A robot's tool flange turns in two angular contact bearings, 40 x 62 x 12, mounted back to back. We need the housing that holds them and closes the front of the wrist body.

Zero is the front face of that body, forward positive. The face is 84 mm square, with a 78 mm bore behind it and four M5 threads at ±33 and ±34 mm. The bearings lie from -28 to -16 and from -12 to 0. A 45 x 62 x 7 lip seal goes in front of them, and the turning flange, 63 mm across, begins at 10.5. The body swings between two cheeks 86 mm apart.

The tool can tilt the flange with 230 Nm. The space behind is greased, the hall dusty. The housing is fitted over the shaft on the bench and goes in with it. 150 a year.

Both bearings sit in one piece, so no joint lies between their seats, and the shaft is finished on the bench. It is milled from aluminium plate, from both sides: this is the far end of the arm, where every gram is held up by all the other joints.

An 84 mm square plate, 10 mm thick, covers the body's face and stays 1 mm off each cheek. Behind it a round spigot, 77.9 mm across, reaches 28 mm into the body's bore and centres the cap there. It has 0.08 mm of play, so the tilting load goes through the plate and its four screws. Its wall is 8 mm round the bearings.

The seats are 61.97 mm, slightly tight. Between them a lip 4 mm thick, with a 56 mm hole, takes the outer rings from both sides. The front seat simply runs on through the plate and holds the seal as well.

If the cap tips about its edge, each of two M5 screws takes 230 / 0.076 / 2 = 1.5 kN. Their heads are sunk below the turning flange.

The model, in CadQuery:

```python
"""Nose cap. It holds both flange bearings and the seal, and goes into the tilt body as one with the flange shaft.
z counts forward from the axis about which that body tilts; the brief's zero, the body's front face, is at z = 62."""

import cadquery as cq


def corners(x, y, about=(0, 0)):
    return [(about[0] + i * x, about[1] + j * y) for i, j in ((1, 1), (-1, 1), (-1, -1), (1, -1))]


LEAD_IN = 0.5
CLEARANCE = 5.5  # of an M5 screw
COUNTERBORE = 10

PILOT_PLAY = 0.08
# angular contact bearing 7908, 40x62x12
FLANGE_BEARING_W = 12
FLANGE_BEARING_SEAT = 62 - 0.03  # P7
TILT_X = 42
TILT_R, TILT_NOSE, NOSE_CAP_T, NOSE_SPIGOT = 42, 62, 10, 78
FLANGE_BEARING_ZS = (34, TILT_NOSE - FLANGE_BEARING_W)
NOSE_CAP_GRIP = 4.5

# plate and spigot
cap = (
    cq.Workplane("XY", origin=(0, 0, TILT_NOSE))
    .rect(2 * TILT_X, 2 * TILT_R)
    .extrude(NOSE_CAP_T)
    .edges("|Z")
    .fillet(6)
    .faces("<Z")
    .workplane(origin=(0, 0, 0))
    .circle((NOSE_SPIGOT - PILOT_PLAY) / 2)
    .extrude(TILT_NOSE - FLANGE_BEARING_ZS[0])
)

# screws, pocket and front bearing's seat
cap = (
    cap.faces(">Z")
    .workplane(origin=(0, 0, 0))
    .pushPoints(corners(33, 34))
    .cboreHole(CLEARANCE, COUNTERBORE, NOSE_CAP_T - NOSE_CAP_GRIP)
    .faces(">Z")
    .workplane(origin=(0, 0, 0))
    .hole(56)
    .faces(">Z")
    .workplane(origin=(0, 0, 0))
    .circle(FLANGE_BEARING_SEAT / 2)
    .cutBlind(-(NOSE_CAP_T + FLANGE_BEARING_W))
)

# rear bearing's seat
cap = (
    cap.faces("<Z")
    .workplane(origin=(0, 0, 0))
    .circle(FLANGE_BEARING_SEAT / 2)
    .cutBlind(-FLANGE_BEARING_W)
)

# lead-ins of both seats
cap = cap.faces(">Z").edges(cq.selectors.RadiusNthSelector(-1)).chamfer(LEAD_IN)
cap = cap.faces("<Z").edges(cq.selectors.RadiusNthSelector(0)).chamfer(LEAD_IN)

result = cap
```
